The output flange of a swing unit, its bearing and its pinion must turn as one. This part joins them. Heights are from the upper end of the pinion's teeth.

- Pinion: ground shank 10.03 mm across, with a 2 mm key from 1.35 mm up, reaching 5.8 mm from the axis.
- Bearing inner ring: bore 25.4 mm, width 4.762 mm but up to 0.127 less, underside at 0.8 mm. It must slip on by hand and be clamped by its faces.
- Flange: lies on the ring's top face, pulled down by three M3 screws at radius 9.3 mm, at 30, 150 and 270 degrees from the key.
- Fixed body: opening 32.2 mm across round the lower end.
- Pinion's foot: runs in a bush in the fixed body, with its middle at -19.45 mm. The bearing and this bush, 22.6 mm apart, take the tilt as a pair of 1 kN side forces.
- Loads: 2.9 N m of torque, 333 N pull, 22.6 N m tilt.

Yearly need: 300.

The ring must be squeezed between this part and the flange, so a lip 27.2 mm across and 0.8 mm thick goes under it. The top ends 0.21 mm below a full-width ring. Even with a ring 0.127 mm narrow, the flange lands on the ring and not on the hub.

The seat is ground to 25.38 mm, a slip fit in the 25.4 mm bore. The 10 mm bore is a press fit on the shank, with a broached keyway 2.03 mm wide as a positive drive. The M3 threads run right through the 5.35 mm height and keep clear of the keyway.

C45 holds these short threads and the press fit better than aluminium would. It is turned and reamed from bar.

The tilt passes through a press joint only 5.05 mm long, as the bore's lead-in takes 0.3 mm of the height. That is the weak spot, and it has to be tested.

The model, in CadQuery:

```python
"""Bearing hub. It sits on the ends of the pinion's teeth, and its lip lies under the bearing's inner ring.

z = 0 is the base of the fixed body, 23.35 below those ends of the teeth; the key is at +x.
"""

import cadquery as cq

LEAD = 0.3  # lead-in and edge chamfer
MAIN_Z = 24.15
SHANK_D = 10
KEYWAY_W, KEYWAY_R = 2.03, 6.1  # in both hub and flange
HUB_D, HUB_LIP_D, HUB_LIP, HUB_TOP = 25.38, 27.2, 0.8, 28.7  # it ends under the narrowest bearing's top, so that the flange seats on the inner ring; the press on the pinion swells it by 0.012 at most
CLAMP_R, CLAMP_ANGLE = 9.3, 30


def half_section(*corners):
    """The sketch to revolve about z, from (diameter, z) corners."""
    return cq.Workplane("XZ").polyline([(d / 2, z) for d, z in corners]).close()


HUB_Z = MAIN_Z - HUB_LIP

hub = half_section(
    (SHANK_D + 2 * LEAD, HUB_Z), (HUB_LIP_D, HUB_Z), (HUB_LIP_D, MAIN_Z), (HUB_D, MAIN_Z), (HUB_D, HUB_TOP - LEAD), (HUB_D - 2 * LEAD, HUB_TOP),
    (SHANK_D, HUB_TOP), (SHANK_D, HUB_Z + LEAD),
).revolve(360, (0, 0, 0), (0, 1, 0))

keyway = cq.Workplane("XY", origin=(0, 0, HUB_Z)).box(KEYWAY_R, KEYWAY_W, HUB_TOP - HUB_Z, centered=(False, True, False))
clamp_holes = (
    cq.Workplane("XY", origin=(0, 0, HUB_Z))
    .polarArray(CLAMP_R, CLAMP_ANGLE, 360, 3)
    .circle(3 / 2)
    .extrude(HUB_TOP - HUB_Z)
)

result = hub.cut(keyway).cut(clamp_holes)
```
